Datum: cube axis on the wall, z up, x toward the button.
- Visible cover of a white 34.5 mm cube, R5.5 edges, top at z = 37.5, no visible fasteners.
- Base: rim at z = 5.7, round a 31.35 mm square lip.
- Chassis: four barbs, 4 wide, at x = ±8.1, tips at y = ±15.95, z = 14.6.
- Light ring: 21.3 mm, flush in the top; 1.05 mm flange under z = 36, with 1.75 holes at (-9.4, 9.4) and (9.4, -9.4).
- Arm: 7.5 wide, leaves at +x, sweeps z = 20.5 to 34.1.
- Slider behind it: reaches x = 15.35, z = 35.85, within |y| = 5.5, top corner R2.65.
- Back: USB-C plug 12.35 x 6.5 at y = 3.8, z = 30.4; lamp at y = 11, z = 29.2; knob 2.4 x 2.2, sliding 1.5 about y = -7.4, z = 29.5.
- Handled daily, dry rooms. 50,000 a year.

No fastener may show, so the shell snaps over the chassis' barbs. Its four pockets are only 0.25 mm deep with 45° ledges: shallow enough to strip off the mould's core, and sloped so that they draw the shell down on the base.

It is moulded in ABS with 1.5 mm walls and half a degree of draft on the sides. Slides form the 8 x 13.9 mm arm slot and the back openings. The rounding below the waist needs none: the mould parts at the waist, the cube's widest line, and the core half draws off downward. The rim lies low in that rounding, where the cube hides it from above.

The port bay is 14.9 x 7 mm, which passes the plug and leaves the lamp in view beside it. Over the slider the inside corner is rounded 2.8 mm, less than elsewhere, because the slider's top corner comes up there.

Two 1.5 mm studs pass through the ring's flange and are heat-staked to 2.6 mm heads, so the ring needs no screws.

CAD program (CadQuery, mm):

```python
"""Shell."""

import math
import cadquery as cq

BODY = 34.5
EDGE_R = 5.5
WALL = 1.5
DRAFT = 0.5  # degrees, on the cube's sides
SLOPE = math.tan(math.radians(DRAFT))
LEAD_IN = 0.3
BOTTOM = 3  # the cube stands on its plate and pad
TOP = BOTTOM + BODY
WAIST = BOTTOM + EDGE_R  # the cube's widest line
CEILING = TOP - WALL
SEAM = 5.7  # shell on base: as low in the bottom rounding as a core can be drawn
SLOT_W, SLOT_Z, SLOT_R = 8, (20.3, 34.2), 1
BAY_Y, BAY_H, BAY_R = (-2.9, 12), 7, 1  # port bay in the back: clears a square USB Type-C plug body of 12.35 x 6.5, with the lamp beside it
VAULT_W, VAULT_R = 11.6, 2.8  # over the slider the shell's inside is rounded less, to make room for the slider's top corner
RING_D = 21.5
RING_H = 2.55
STUDS = [(-9.4, 9.4), (9.4, -9.4)]  # heat stakes
STUD_D = 1.5
STAKE_D = 2.6
STAKE_H = 0.5
DECK_Z = (14.6, 15.6)  # under and upper side of the chassis' deck, whose edges carry the barbs
BARB_PITCH = 16.2
BARB_W = 4
BARB = 0.25
BOARD_T = 0.8
LOWER_Z = 28
LOWER_TOP = LOWER_Z + BOARD_T
SMALL_R = 0.5  # corners of notches and small mouldings
USB_SIZE = (8.94, 3.16, 6.8)
USB_Z = LOWER_TOP + USB_SIZE[1] / 2
SWITCH_AT = (-11.65, -7.4)
SWITCH_SIZE = (6.7, 2.6, 1.4)
SWITCH_TRAVEL = 1.5
KNOB = (2.4, 2.2, 2.2)
KNOB_GAP = 0.15
LEVER_Z = LOWER_TOP + SWITCH_SIZE[2] / 2


def middle(span):
    return (span[0] + span[1]) / 2


def length(span):
    return span[1] - span[0]


def about(centre, width):
    return centre - width / 2, centre + width / 2


def inner_half(z):
    """Half the width of the room in the shell at that height."""
    return BODY / 2 - WALL - SLOPE * (z - WAIST)


def skin():
    """The cube's outside."""
    width = BODY + 2 * SLOPE * EDGE_R
    return (
        cq.Workplane("XY", origin=(0, 0, BOTTOM))
        .rect(width, width)
        .extrude(BODY, taper=DRAFT)
        .edges()
        .fillet(EDGE_R)
    )


def room():
    """The room in the shell, open downward."""
    inside = (
        cq.Workplane("XY")
        .rect(2 * inner_half(0), 2 * inner_half(0))
        .extrude(CEILING, taper=DRAFT)
        .edges("not <Z")
        .fillet(EDGE_R - WALL)
    )
    vault = (
        cq.Workplane("XZ", origin=(0, VAULT_W / 2, 0))
        .polyline([(0, 0), (inner_half(0), 0), (inner_half(CEILING), CEILING), (0, CEILING)])
        .close()
        .extrude(VAULT_W)
        .edges(cq.selectors.NearestToPointSelector((BODY, 0, TOP)))
        .fillet(VAULT_R)
    )
    return inside.union(vault)


def rounded_rect(y, z, width, height, radius):
    return cq.Sketch().rect(width, height).vertices().fillet(radius).moved(cq.Location((y, z, 0)))


def slot_outline():
    return cq.Workplane("YZ", origin=(BODY / 2, 0, 0)).placeSketch(
        rounded_rect(0, middle(SLOT_Z), SLOT_W, length(SLOT_Z), SLOT_R)
    )


def back_openings():
    """The port bay, and the slot that guides the switch knob."""
    return cq.Workplane("YZ", origin=(-BODY / 2, 0, 0)).placeSketch(
        rounded_rect(middle(BAY_Y), USB_Z, length(BAY_Y), BAY_H, BAY_R),
        rounded_rect(SWITCH_AT[1], LEVER_Z, KNOB[0] + SWITCH_TRAVEL + 2 * KNOB_GAP, KNOB[2] + 2 * KNOB_GAP, SMALL_R),
    )


BARB_X, BARB_TIP = about(0, BARB_PITCH), inner_half(DECK_Z[0]) + BARB
staked = True

ear_under = TOP - RING_H
shell = (
    skin()
    .cut(cq.Workplane("XY").box(2 * BODY, 2 * BODY, SEAM, centered=(True, True, False)))
    .cut(room())
    .cut(cq.Workplane("XY", origin=(0, 0, TOP)).circle(RING_D / 2).extrude(-2 * WALL))
    # lead-in for the ring
    .cut(cq.Workplane(obj=cq.Solid.makeCone(RING_D / 2 + LEAD_IN, RING_D / 2, LEAD_IN, pnt=cq.Vector(0, 0, CEILING))))
    .cut(slot_outline().extrude(-2 * WALL))
    .cut(back_openings().extrude(2 * WALL))
)

# pockets for the chassis' barbs; their 45 degree ledges strip off the core, and draw the shell down on the base
for x in BARB_X:
    pocket = (
        cq.Workplane("YZ", origin=(x - BARB_W / 2 - LEAD_IN, 0, 0))
        .polyline([
            (BARB_TIP - WALL, DECK_Z[0] - WALL),
            (BARB_TIP, DECK_Z[0]),
            (BARB_TIP, DECK_Z[1]),
            (BARB_TIP - WALL, DECK_Z[1] + WALL),
        ])
        .close()
        .extrude(BARB_W + 2 * LEAD_IN)
    )
    shell = shell.cut(pocket).cut(pocket.mirror("XZ"))

# studs for the light ring: moulded long, then staked to heads
ear_plane = cq.Workplane("XY", origin=(0, 0, ear_under)).pushPoints(STUDS)
shell = shell.union(ear_plane.circle(STUD_D / 2).extrude(CEILING - ear_under))
ear_plane = cq.Workplane("XY", origin=(0, 0, ear_under)).pushPoints(STUDS)
if staked:
    shell = shell.union(ear_plane.circle(STAKE_D / 2).extrude(-STAKE_H))
else:
    shell = shell.union(ear_plane.circle(STUD_D / 2).extrude(-STAKE_H * (STAKE_D / STUD_D) ** 2))

result = shell
```
